Please close the rear of a small tilting camera case. Measure from the tilt axis, in millimetres, with the lens looking forward.

The front half ends 2 behind the axis. Its outside there is 21.6 wide and 14 high with 3 mm corners, and its opening is 19.4 × 11.8. It is of ABS, and the two are never reopened.

Inside, the camera module reaches 0.3 behind the axis and is 8.5 square. Its flat flex, under 7 wide, leaves at the centre toward the rear and bends as the camera tilts.

The case turns from 9° up to 75° down. A fixed deck lies 8.5 above the axis, and the rear must pass under it at every angle.

It carries no load but a fingertip, and stays dry. We need 100,000 a year.

The deck decides the shape. A square box 5 mm deep behind the axis would swing its upper corner at √(5² + 7²) = 8.6 mm and touch. I keep the 5 mm depth and slope the rear edges in by 2 mm. The farthest corner then swings at about 7.6 mm and clears by 0.9 mm.

It is an ABS moulding, so it cements to a front half of the same plastic. A lip 1.4 mm long enters the opening with 0.1 mm a side, which centres the cover and gives the cement a hidden face. The cover is hollowed, with a rear wall 1.1 mm thick.

The flex leaves through a rounded slot of 7.2 × 1.6 mm, far higher than the flex is thick, so that it can change its angle during the tilt.

CAD program (build123d, mm):

```python
"""Camera back."""

import functools
import math
from build123d import *

NOSE_WALL = 1.1
RIB = 1
DRAFT = 0.6
SLOPE = math.tan(math.radians(DRAFT))
CAMERA_HALF = 10.8
CAMERA_HIGH = 7
CAMERA_SEAM = -2
CAMERA_REAR = -5
SUB = Mode.SUBTRACT
AHEAD = Plane((0, 0, 0), (-1, 0, 0), (0, 1, 0)).location  # sketches across the case, raised toward the lens


def rect(x0, x1, y0, y1, r=0.0):
    return [(x0, y0, r), (x1, y0, r), (x1, y1, r), (x0, y1, r)]


def outline(plan, inset=0.0):
    """The face through corners (x, y, radius), with every side moved in by inset."""
    if sum(a[0] * b[1] - b[0] * a[1] for a, b in zip(plan, plan[1:] + plan[:1])) < 0:
        plan = plan[::-1]
    points, turns = [Vector(x, y) for x, y, _ in plan], []
    for k, here in enumerate(points):
        come, go = (here - points[k - 1]).normalized(), (points[(k + 1) % len(points)] - here).normalized()
        turn = math.atan2(come.cross(go).Z, come.dot(go))
        inward = Vector(0, 0, 1).cross(come + go).normalized()
        corner = here + inward * (inset / math.cos(turn / 2))
        radius = max(plan[k][2] - math.copysign(1, turn) * inset, 0.2) if plan[k][2] else 0
        reach, bulge = radius * abs(math.tan(turn / 2)), math.copysign(radius / math.cos(turn / 2) - radius, turn)
        turns.append((corner - come * reach, corner + inward * bulge, corner + go * reach, radius))
    edges = []
    for (start, middle, end, radius), following in zip(turns, turns[1:] + turns[:1]):
        edges += [Edge.make_three_point_arc(start, middle, end)] if radius else []
        edges.append(Edge.make_line(end, following[0]))
    return Face(Wire(edges))


def stepped(plan, levels, at=Location(), mode=Mode.ADD):
    """The plan lofted straight through levels (height, inset)."""
    return loft([at * Pos(0, 0, z) * outline(plan, inset) for z, inset in levels], ruled=True, mode=mode)


def drafted(plan, z0, z1, inset=0.0, at=Location(), mode=Mode.ADD, draft=1):
    """The plan extruded from z0 to z1; it narrows on the way (draft 1), widens (-1) or stays (0)."""
    if not draft:
        return extrude(at * Pos(0, 0, z0) * outline(plan, inset), z1 - z0, dir=Plane(at).z_dir, mode=mode)
    return stepped(plan, [(z0, inset), (z1, inset + draft * SLOPE * abs(z1 - z0))], at, mode)


CAMERA_PLAN = rect(-CAMERA_HALF, CAMERA_HALF, -CAMERA_HIGH, CAMERA_HIGH, 3)


@functools.cache
def make_camera_back():
    with BuildPart() as back:
        stepped(CAMERA_PLAN, [(CAMERA_REAR, 2), (CAMERA_SEAM - 1, 0.05), (CAMERA_SEAM, 0.03)], AHEAD)
        drafted(CAMERA_PLAN, CAMERA_SEAM, CAMERA_SEAM + 1.4, NOSE_WALL + 0.1, AHEAD)
        stepped(CAMERA_PLAN, [(CAMERA_REAR + NOSE_WALL, 2.8), (CAMERA_SEAM - 0.6, NOSE_WALL + RIB + 0.3), (CAMERA_SEAM + 1.4, NOSE_WALL + RIB + 0.2)], AHEAD, SUB)
        drafted(rect(-3.6, 3.6, -0.8, 0.8, 0.5), CAMERA_REAR, CAMERA_SEAM, at=AHEAD, mode=SUB, draft=0)
    return back.part


result = make_camera_back()
```
